This housing holds the bearings of a hypoid pinion in a robot's elbow, so that they can be preloaded on the bench and the mesh then set with a shim. Take the shimmed seat face as zero, with the ring gear below: two angular contact bearings, 15 × 35 × 11, have their outer faces at +6 and −27 mm, and a 40 mm H7 bore runs down to −28 mm, through an aluminium gear case as far as −13 mm and the elbow casting beyond. Pinion thrust reaches about 3.5 kN either way. Two M5 threads lie on a 50 mm circle in a recess 65 mm across; four screw heads, 8.5 mm wide, stand in the same recess on a 54 mm circle, 45° from the line of the threads, and a gear turns 12 mm above zero. The yearly need is 400, running in grease.

Aluminium would let the bearing seats loosen and creep, so I turn the cartridge from C45 and grind its fits. The body is 39.98 mm and slides into its bore. It reaches through the gear case into the elbow casting, so it also lines the two up.

Each bearing sits in a 34.99 mm seat, a light press, on either side of an 11 mm wide shoulder bored to 29 mm. At 3.5 kN the shoulder, less its chamfer, sees 3,500 / 255 mm² = 14 MPa.

The flange is 6 mm thick. With 5 mm screw heads on top, that leaves 1 mm below the gear. A full round flange of 61 mm would hit the four neighbouring screw heads, so I mill flats 22 mm from the axis. They clear the heads by 0.7 mm and leave two ears for the M5 screws, each of which takes half the thrust.

CAD program (CadQuery, mm):

```python
"""Roll cartridge. z runs up the pinion from the ring gear's axis; the shimmed seat face, the brief's zero, is at z = 75."""

import cadquery as cq

LEAD = 0.5  # lead-in chamfer
SLIP = 0.04  # half of it comes off the body, which slides into its bore
TIGHT = 0.01  # by this a seat grips a bearing's ring (m5, N7)
CLEAR = {5: 5.5}

FRONT, BACK = 48, 81  # how far the two ends of the cartridge lie from the ring's axis
PINION_BEARING = (15, 35, 11)
CARTRIDGE_D, CARTRIDGE_BORE, EAR_D, EAR_T, EAR_FLATS, EAR_ANGLE = 40, 29, 61, 6, 22, 42
EAR_SIDES = [side + k * EAR_ANGLE for side in (90, 270) for k in (-1, 0, 1)]
EAR_SCREWS = [(25, 0), (-25, 0)]

body_r = (CARTRIDGE_D - SLIP / 2) / 2
ear_r = EAR_D / 2
bore_r = CARTRIDGE_BORE / 2
seat_r = (PINION_BEARING[1] - TIGHT) / 2
width = PINION_BEARING[2]

# The turned shape as (radius, z), with a lead-in on each edge that stands out
profile = [
    (body_r - LEAD, FRONT),
    (body_r, FRONT + LEAD),
    (body_r, BACK - EAR_T),
    (ear_r - LEAD, BACK - EAR_T),
    (ear_r, BACK - EAR_T + LEAD),
    (ear_r, BACK - LEAD),
    (ear_r - LEAD, BACK),
    (seat_r + LEAD, BACK),
    (seat_r, BACK - LEAD),
    (seat_r, BACK - width),
    (bore_r + LEAD, BACK - width),
    (bore_r, BACK - width - LEAD),
    (bore_r, FRONT + width + LEAD),
    (bore_r + LEAD, FRONT + width),
    (seat_r, FRONT + width),
    (seat_r, FRONT + LEAD),
    (seat_r + LEAD, FRONT),
]
piece = cq.Workplane("XZ").polyline(profile).close().revolve(360, (0, 0, 0), (0, 1, 0))

# flange sides
side_cutter = (
    cq.Workplane("XY", origin=(EAR_FLATS + 8, 0, BACK - EAR_T - 0.5))
    .rect(16, EAR_D)
    .extrude(EAR_T + 1)
)
for angle in EAR_SIDES:
    piece = piece.cut(side_cutter.rotate((0, 0, 0), (0, 0, 1), angle))

# screw holes
screw_holes = (
    cq.Workplane("XY", origin=(0, 0, BACK))
    .pushPoints(EAR_SCREWS)
    .circle(CLEAR[5] / 2)
    .extrude(-EAR_T - 0.5)
)

result = piece.cut(screw_holes)
```
